- Top of the handle by which a window cleaning robot is carried and pulled off the glass. It also shields the exhaust slots from drips.
- Datum: the flat top of the round handle body, which is 67.5 mm across outside.
- The body has four hollow posts, flush with the datum, on a 59 mm circle at 45 degrees to the robot's length. Their 3.3 mm holes can be reached from below.
- Twenty slots, 5 mm wide, run from the datum 5.5 mm down the body's side. They are evenly spaced, and each post stands midway between two of them, beside solid wall. About 5 litres of damp air a second must get out.
- The robot's deck lies 10.7 mm below the datum; fingers must fit in between.
- A round badge, 50 mm across and 0.2 mm thick, goes on top.
- Pull: 150 N upward at worst, 30 N in carrying.
- 60,000 a year, in a visible place.

I mould the cap in ABS with 2 mm walls. It is just over 76 mm across, so it overhangs the body by a little over 4 mm for the fingertips. Its edge hangs 3.5 mm below the datum. That covers most of each slot, but with the datum 10.7 mm above the deck it leaves only 7 mm, and an adult fingertip is 10 to 15 mm thick: fingers wouldn't fit under the edge. So I ask the handle body's designer for a body 10 mm taller, with its posts and slots moved up and its top unchanged, and for screws of 32 mm instead of 22, which is a standard length. The cap is drawn 10 mm higher to suit, with 17 mm below its edge. That makes the robot 110 mm high instead of 100, so its stated size changes too. Between cap and body a ring gap of about 2.4 mm lets the air out downward.

Four 6 mm bosses stand on the body's posts and take thread-forming screws from below, so no screw shows. Each carries 37.5 N. The pilot holes are 11.4 mm deep, room for 8 mm of thread. A thin rib ties each boss to the side wall and runs on below the datum, about 0.25 mm outside the body, to centre the cap.

The bosses' walls are 2 mm thick where they meet the 2 mm top. Above about 1.2 mm sink marks are likely, and here they would show outside the badge. So a groove 0.6 mm deep and 1 mm wide runs round each boss's foot, in the underside of the top, broken only by the rib, and the pilot hole runs about as far into the top. The largest ball that fits into the joint is then 2.4 mm across instead of 2.9, and the top beside it is itself 2.2 mm thick. Outside the badge's recess the top gets a fine grain, to hide any faint mark that is left.

The top has a recess 0.2 mm deep, so the badge lies flush and its edge can't be picked at. The side tapers upward for the mould, and the lower edge is rounded by 1.4 mm for the hand.

CAD program (build123d, mm):

```python
"""Knob cap, in its place on the robot: x runs along the robot and z up from the glass. The datum, the top of the handle body, is at z = 96."""

import math
from build123d import *

WALL = 2
DRAFT = 1
RIB_DRAFT = 0.6
PILOT = 2.3
BOSS = 6
FILM = 0.2
FIT = 0.2  # play of the badge on the diameter at the floor of its recess; twice as much at the mouth
KNOB_R = 34
KNOB_BODY_TOP = 96  # with the body 10 taller, so that fingers fit under the cap's edge
CAP_Z, CAP_R, CAP_BEVEL_Z, CAP_TOP_R, CAP_EDGE_Z, TOP_Z, BADGE_D = 92.5, 38.2, 103.5, 35.2, 107.8, 110, 50
CAP_ROUND = 1.4  # blend of the cap's lower edge
SINK_GROOVE = 0.6  # thins the top round each boss and over its pilot hole, against sink marks
KNOB_SCREW_R = 29.5
KNOB_SCREWS = 4
KNOB_POSTS = [Rot(0, 0, 360 * (k + 0.5) / KNOB_SCREWS) * Pos(KNOB_SCREW_R, 0) for k in range(KNOB_SCREWS)]


def lean(height, angle=DRAFT):
    return abs(height) * math.tan(math.radians(angle))


def section(*points, rounds=()):
    """A half section in (r, z) to revolve about z. rounds: (index of a corner, radius)."""
    with BuildSketch(Plane.XZ) as sketch:
        with BuildLine():
            Polyline(*points, close=True)
        make_face()
        for k, radius in rounds:
            fillet(sketch.vertices().sort_by_distance((*points[k], 0))[0], radius)
    return sketch.sketch


def drafted(sketch, z0, z1, angle=DRAFT):
    """The sketch extruded from z0 to z1, narrowing on the way; a negative angle widens it."""
    up = math.copysign(1, z1 - z0)
    with BuildPart() as part:
        extrude(sketch.moved(Pos(0, 0, z0)), abs(z1 - z0), dir=(0, 0, up))
        draft([f for f in part.faces() if abs(f.normal_at().Z) < 0.01], Plane((0, 0, z0), z_dir=(0, 0, up)), angle)
    return part.part


def post(d, z0, z1, angle=RIB_DRAFT):
    """A round post or core pin, d across at z0, narrowing toward z1; a negative angle widens it."""
    with BuildPart() as part:
        revolve(section((0, z0), (d / 2, z0), (d / 2 - lean(z1 - z0, angle), z1), (0, z1)), Axis.Z)
    return part.part


def pilot(d, z0, z1):
    """A cored hole for a thread-forming screw, entered at z0."""
    step, taper = math.copysign(0.3, z1 - z0), lean(z1 - z0, RIB_DRAFT) / 2
    with BuildPart() as part:
        revolve(section((0, z0), (d / 2 + taper + 0.3, z0), (d / 2 + taper, z0 + step), (d / 2 - taper, z1), (0, z1)), Axis.Z)
    return part.part


def rib(x0, x1, y0, y1, z0, z1, angle=RIB_DRAFT):
    """A rib or block of that plan at z0, narrowing toward z1."""
    with BuildSketch() as plan:
        with Locations(((x0 + x1) / 2, (y0 + y1) / 2)):
            Rectangle(abs(x1 - x0), abs(y1 - y0))
    return drafted(plan.sketch, z0, z1, angle)


ceiling, flat_r, side_r = TOP_Z - FILM - WALL, BADGE_D / 2 + 0.6, CAP_R - 0.3
with BuildPart() as inner:  # bosses, and ribs that centre the cap on the body
    with Locations(*KNOB_POSTS):
        add(post(BOSS, KNOB_BODY_TOP, TOP_Z, -RIB_DRAFT))
        add(rib(2, CAP_R - KNOB_SCREW_R, -0.5, 0.5, KNOB_BODY_TOP, TOP_Z, -RIB_DRAFT))
        add(rib(KNOB_R - KNOB_SCREW_R, CAP_R - KNOB_SCREW_R, -0.5, 0.5, KNOB_BODY_TOP, CAP_Z + 1, DRAFT))
    revolve(section((0, CAP_Z), (CAP_R - 1, CAP_Z), (side_r - 1, CAP_BEVEL_Z - 0.3), (CAP_TOP_R - 0.6, CAP_EDGE_Z - 1), (flat_r, TOP_Z - 1.2), (0, TOP_Z - 1.2)), Axis.Z, mode=Mode.INTERSECT)
with BuildPart() as grooves:  # round the bosses' feet, as deep everywhere under the sloping top; the bosses fill their middles
    with Locations(*KNOB_POSTS):
        add(post(BOSS + 2.6, KNOB_BODY_TOP, TOP_Z))
    revolve(section((flat_r - 1, CAP_BEVEL_Z), (CAP_TOP_R - 1.2, CAP_BEVEL_Z), (CAP_TOP_R - 1.2, CAP_EDGE_Z - 1.8 + SINK_GROOVE), (flat_r - 1, ceiling + SINK_GROOVE)), Axis.Z, mode=Mode.INTERSECT)
with BuildPart() as cap:  # its top has a fine grain outside the badge's recess
    outside = [(CAP_R, CAP_Z), (side_r, CAP_BEVEL_Z), (CAP_TOP_R, CAP_EDGE_Z), (flat_r, TOP_Z), (BADGE_D / 2 + FIT, TOP_Z), (BADGE_D / 2 + FIT / 2, TOP_Z - FILM), (0, TOP_Z - FILM)]
    inside = [(0, ceiling), (flat_r - 1, ceiling), (CAP_TOP_R - 1.2, CAP_EDGE_Z - 1.8), (side_r - WALL, CAP_BEVEL_Z - 0.6), (CAP_R - WALL, CAP_Z)]
    revolve(section(*outside, *inside, rounds=[(0, CAP_ROUND), (1, 2), (2, 2), (9, 1.5), (10, 1.5)]), Axis.Z)
    add(grooves.part, mode=Mode.SUBTRACT)
    add(inner.part)
    with Locations(*KNOB_POSTS):
        add(pilot(PILOT, KNOB_BODY_TOP, ceiling - 1 + SINK_GROOVE), mode=Mode.SUBTRACT)

result = cap.part
```
